We need a seat for an action camera on the roof of a small freestyle drone, 500 a year. The camera weighs 125 g, is up to 36 mm deep and is held by 20 mm webbing. Full thrust presses it down with 10 N, and crashes should not break it. The craft flies leaning 25 to 30° forward, and the picture should then be level.

Datum: the roof's upper face on the craft's midline, nose towards −y. M3 threads lie under the roof at (±14.2, −29.5) and (±12.5, −80.3); the screws have 5.7 mm heads and are driven from above. The battery starts at y = −20. Propeller tips turn just below roof level, 26.6 mm from the midline. Keep the top under 65 mm.

A second camera below the roof looks up and forward through a notch, 17.6 mm wide, that opens at the nose from y = −68. Don't block it.

A soft body protects the camera better than a rigid bracket, so this is one injection-moulded TPU piece.

The seat rises 26° towards the nose, to level the picture in flight. It is 36.5 mm long, between a 4.8 mm lip in front and a back wall that reaches 40 mm above the roof. The webbing passes through a 24 × 3.8 mm slot under the seat, with about 3.7 mm of material above it, so the strap pulls the camera straight onto the seat.

A 2 mm foot spreads to the four screws. Above each 3.4 mm hole a straight way, 6.6 mm wide at the bottom, lets head and driver in. An arch 17 mm wide at the nose keeps the lower camera's view open.

Two hollows cored from below save mass and thin the body; 2 mm remains between the front one and the strap slot. Solid sections of 7 to 8 mm are still left in the back wall above the rear hollow, beside that hollow, and between it and the strap slot. They will sink somewhat, so the moulder must pack and cool for that thickness; shallow dents that remain don't hurt the camera's hold. Cross slots widen by 1° from the middle so that the mould halves release. Two small slots near the foot take cable ties.

The part in CadQuery (millimetres):

```python
"""Cradle. Seat for an action camera, which a strap through the slot holds. Origin on the top plate."""

import math
import cadquery as cq

NOSE_POST = (12.5, -80.3)
MID_POST = (14.2, 29.5)
DRAFT = 1
LUG_T, HEAD_ROOM, LUG_HOLE = 2, 6.6, 3.4
SEAT_ANGLE, SEAT_ROOT, SEAT_L, LIP_H = 26, (-45, 11), 36.5, 4.8  # cradle: y and height over the top plate
CRADLE = [(0.5, (14, -83), (16.8, -68), (17.2, -28), (7, -24.1)), (6.5, (13, -79), (15.9, -68), (16, -32), (6, -27)),
          (13.5, (10.5, -76), (15, -68), (14.8, -36), (5.5, -29.5)), (20.5, (8.8, -77.5), (14, -68), (13.3, -37), (5, -30.4)),
          (27.5, (8, -81.8), (13, -68), (11.8, -35), (5, -29.8)), (34.5, (7.5, -80.5), (12, -68), (10, -32.5), (4.5, -28.8)),
          (41.5, (7, -77), (11, -68), (8.2, -30), (3.5, -27.6))]
CROWN = 0.4  # nose, spine and top rise by this to the mould's parting
CRADLE_TOP = [(22, 0, 0), (22, 24.5, 0), (6, 40, 5), (0, 40 + CROWN, 0)]  # x, height
STRAP_SLOT, STRAP_AT, TIE_SLOTS = (24, 3.8), (15, -5.6), (-62, -46.5)  # for 20 webbing and two cable ties
ARCH = [(8.7, -1, 0), (8.3, 10, 5), (0, 14, 9)]
CRADLE_WALL = 2  # between the hollow and the strap slot
CRADLE_HOLLOWS = [((-1, 13, -73, -52), (14, 11, -71, -53)), ((-1, 10.5, -44.5, -29), (22, 5.5, -37, -33.8))]


def outline(corners, plane="XY", origin=(0, 0, 0)):
    """A closed wire through corners (u, v, radius)."""
    points = [cq.Vector(u, v) for u, v, _ in corners]
    arcs = []
    for k, (_, _, r) in enumerate(corners):
        corner = points[k]
        back = (points[k - 1] - corner).normalized()
        ahead = (points[(k + 1) % len(points)] - corner).normalized()
        half = back.getAngle(ahead) / 2
        length = r / math.tan(half)
        middle = corner
        if r:
            middle = corner + (back + ahead).normalized() * (r / math.sin(half) - r)
        arcs.append((r, corner + back * length, middle, corner + ahead * length))

    start = arcs[-1][3]
    sketch = cq.Workplane(plane, origin=origin).moveTo(start.x, start.y)
    for r, first, middle, last in arcs:
        sketch = sketch.lineTo(first.x, first.y)
        if r:
            sketch = sketch.threePointArc((middle.x, middle.y), (last.x, last.y))
    return sketch.close()


def flip_x(corners):
    return [(-u, v, r) for u, v, r in reversed(corners)]


def both_sides(half):
    return half + [c for c in flip_x(half) if c[0]]


def turned(u, v, degrees):
    c, s = math.cos(math.radians(degrees)), math.sin(math.radians(degrees))
    return u * c - v * s, u * s + v * c


def pair(x, y):
    return [(x, y), (-x, y)]


def four(x, y):
    return [(x, y), (-x, y), (-x, -y), (x, -y)]


NOSE_POSTS = pair(*NOSE_POST)
MID_POSTS = four(*MID_POST)
CRADLE_SCREWS = MID_POSTS[2:] + NOSE_POSTS


def on_seat(forward, up):
    """(y, height) of a point measured from the cradle's corner, along its seat and its back."""
    y, z = turned(-forward, up, -SEAT_ANGLE)
    return SEAT_ROOT[0] + y, SEAT_ROOT[1] + z


def loft(outlines, ruled=False):
    return cq.Workplane(obj=cq.Solid.makeLoft([o.val() for o in outlines], ruled))


def across(corners, reach):
    """A cutter along x through corners (y, height, radius); it widens by the draft to both sides of the middle."""
    middle = outline(corners, "YZ").val()
    wide = middle.offset2D(reach * math.tan(math.radians(DRAFT)), "intersection")[0]
    right, left = [
        cq.Workplane(obj=cq.Solid.makeLoft([middle, wide.moved(cq.Location((side * reach, 0, 0)))], True))
        for side in (1, -1)
    ]
    return right.union(left)


def cradle_hollows():
    """The arch over the nose camera and the cored hollows. The front hollow's roof runs under the strap slot, parallel to the seat."""
    roof = STRAP_AT[1] - STRAP_SLOT[1] / 2 - CRADLE_WALL
    front_hollow, rear_hollow = [
        loft([outline(both_sides([(x, front, 1.5), (x, rear, 1.5)]), origin=(0, 0, z)) for z, x, front, rear in levels], ruled=True)
        for levels in CRADLE_HOLLOWS
    ]
    arch = outline(both_sides(ARCH), "XZ", origin=(0, -66, 0)).extrude(25)
    over_roof = (
        cq.Workplane("YZ")
        .polyline([on_seat(forward, up) for forward, up in ((-20, roof), (-20, 30), (70, 30), (70, roof))])
        .close()
        .extrude(20, both=True)
    )
    return front_hollow.union(arch).cut(over_roof).union(rear_hollow)


def cradle_screw_ways(height=50):
    """A hole through each lug, and over it a straight way for the screw's head and the driver."""
    flare = height * math.tan(math.radians(DRAFT / 2))
    way = cq.Solid.makeCone(HEAD_ROOM / 2, HEAD_ROOM / 2 + flare, height)
    lugs = cq.Workplane("XY", origin=(0, 0, LUG_T))
    heads = lugs.pushPoints(CRADLE_SCREWS).eachpoint(lambda loc: way.moved(loc))
    holes = cq.Workplane("XY").pushPoints(CRADLE_SCREWS).circle(LUG_HOLE / 2).extrude(LUG_T)
    return holes.union(heads)


rear, front = -MID_POST[1], NOSE_POST[1]
foot = [(15.8, front - 3.7, 3.4), (17.3, -71, 30), (17.8, rear + 4, 3.4), (10, rear + 4, 3), (0, rear + 7.5, 12)]
seat = [(*on_seat(0, 50), 1), (*on_seat(0, 0), 1.5), (*on_seat(SEAT_L, 0), 1.5), (*on_seat(SEAT_L + 0.6, LIP_H), 0.8),
        (*on_seat(SEAT_L + 12, LIP_H - 2), 1), (*on_seat(SEAT_L + 12, 50), 1)]
strap = [(*on_seat(STRAP_AT[0] + u, STRAP_AT[1] + v), 1) for u, v in four(STRAP_SLOT[0] / 2, STRAP_SLOT[1] / 2)]
ties = [[(y + u, 2.8 + v, 0.6) for u, v in four(2.3, 0.9)] for y in TIE_SLOTS]
plan = lambda row: [(0, row[0][1] - CROWN, 20), *[(*corner, r) for corner, r in zip(row, (5, 20, 5, 6))], (0, row[-1][1] + CROWN, 10)]

cradle = (
    loft([outline(both_sides(plan(row)), origin=(0, 0, height)) for height, *row in CRADLE])
    .intersect(outline(both_sides(CRADLE_TOP), "XZ").extrude(100))
    .union(outline(both_sides(foot)).extrude(LUG_T))
)
for corners in (seat[::-1], strap[::-1], *ties):
    cradle = cradle.cut(across(corners, 20))
cradle = cradle.cut(cradle_hollows()).cut(cradle_screw_ways())

result = cradle
```
